An aileron is built from two mirrored halves that meet in its middle plane, and this is one of them. Measured from the hinge axis and the wing panel's root, it runs from y 901 to 2298, with its trailing edge 121 mm behind the axis at the inner end and 91 at the outer. The wing leaves room for a round nose of 18 radius. Hinge arms 4 thick and 14 high reach the axis from ahead at y 900, 1405, 1975 and 2295. The aileron sits 7.4° down from them at rest, moves ±20°, and needs 1.5 mm of sideways float for heat. Control horns 4 thick, from x 5 to 29, pass through both halves at y 1200 and 1850, each with 200 N from its rod. Air load is 180 N. The yearly need is 20.

At 20 a year a half shell 1.4 m long suits formed ABS sheet. The split in the middle plane lets it leave a simple male tool, and turned over it also serves the opposite wing.

The wall is 1.5 mm, wrapped round an 18 mm nose and running straight to the trailing edge. There the half is 1 mm thick, and the inside closes into a flat land, 4 mm deep at the inner end and 3 at the outer, that is glued to the other half.

The hinge slots are 7 mm wide: the 4 mm arm plus 1.5 mm on each side. They run back to 2.5 mm ahead of the axis, while at full travel the arm's edge comes only to about 10 mm ahead of it.

The horn slots are 4.2 mm wide, the horn plus a glue line on each face. The horn is therefore bonded where it passes through the skin.

The part in CadQuery (millimetres):

```python
"""Aileron shell a."""

import math
import cadquery as cq

GLUE = 0.1
SEAM = 0.08
HINGE_R = 18
PANEL = 2300
WING_AFT = (140, 91)  # chord behind the hinge at the root and at the tip
HINGES = [8, 455, 900, 1405, 1975, 2295]
AILERON = (901, 2298)
HORNS = [250, 1200, 1850]
CONTROL_WALL = 1.5
BLUNT = 1
ARM_T = 4
HINGE_FLOAT = 1.5  # each surface is located at one hinge; at the others it grows and shrinks with the heat
HORN_FROM = 5
HORN_TO = 29


def sin(angle):
    return math.sin(math.radians(angle))


def cos(angle):
    return math.cos(math.radians(angle))


def spaced(first, last, count):
    return [first + (last - first) * k / (count - 1) for k in range(count)]


def aft_chord(y):
    root, tip = WING_AFT
    return root + (tip - root) * y / PANEL


def control_side(y, inset=0):
    """Half a control surface: its round nose as three points, and the point where its sides would meet."""
    radius = HINGE_R - inset
    wedge = math.degrees(math.asin((HINGE_R - BLUNT) / aft_chord(y)))
    nose = [cq.Vector(radius * cos(a), y, radius * sin(a)) for a in spaced(180, 90 - wedge, 3)]
    return nose, cq.Vector(radius / sin(wedge), y, 0)


def spanwise(first, last):
    """Stations close enough together for a twisted skin."""
    return spaced(first, last, round((last - first) / 200) + 3)


def control_slots(span):
    hinges = [(-HINGE_R, y) for y in HINGES if span[0] - 2 < y < span[1] + 2]
    horns = [((HORN_FROM + HORN_TO) / 2, y) for y in HORNS if span[0] < y < span[1]]
    hinge_width = ARM_T + 2 * HINGE_FLOAT
    horn_width = ARM_T + 2 * GLUE
    return (
        cq.Workplane("XY")
        .pushPoints(hinges)
        .slot2D(2 * HINGE_R - 5, hinge_width)
        .extrude(2 * HINGE_R, both=True)
        .pushPoints(horns)
        .slot2D(HORN_TO - HORN_FROM + horn_width, horn_width)
        .extrude(2 * HINGE_R, both=True)
    )


def control_shell(span):
    """Half a control surface; its trailing edge is trimmed to a bonding land. Turned over, it serves the other side."""
    def section(y):
        (outer, _), (inner, land), chord = control_side(y), control_side(y, CONTROL_WALL), aft_chord(y)
        corners = [outer[2], cq.Vector(chord, y, BLUNT), cq.Vector(chord, y, 0), land, inner[2]]
        return cq.Wire.assembleEdges([
            cq.Edge.makeThreePointArc(*outer),
            *(cq.Edge.makeLine(a, b) for a, b in zip(corners, corners[1:])),
            cq.Edge.makeThreePointArc(*inner[::-1]),
            cq.Edge.makeLine(inner[0], outer[0]),
        ])

    skin = cq.Solid.makeLoft([section(y) for y in spanwise(span[0] + SEAM, span[1])])
    above_seam = cq.Workplane("XY", origin=(0, 0, SEAM)).box(
        4 * WING_AFT[0], 2 * PANEL + 100, 2 * HINGE_R, centered=(True, True, False)
    )
    return cq.Workplane(obj=skin).intersect(above_seam).cut(control_slots(span))


result = control_shell(AILERON)
```
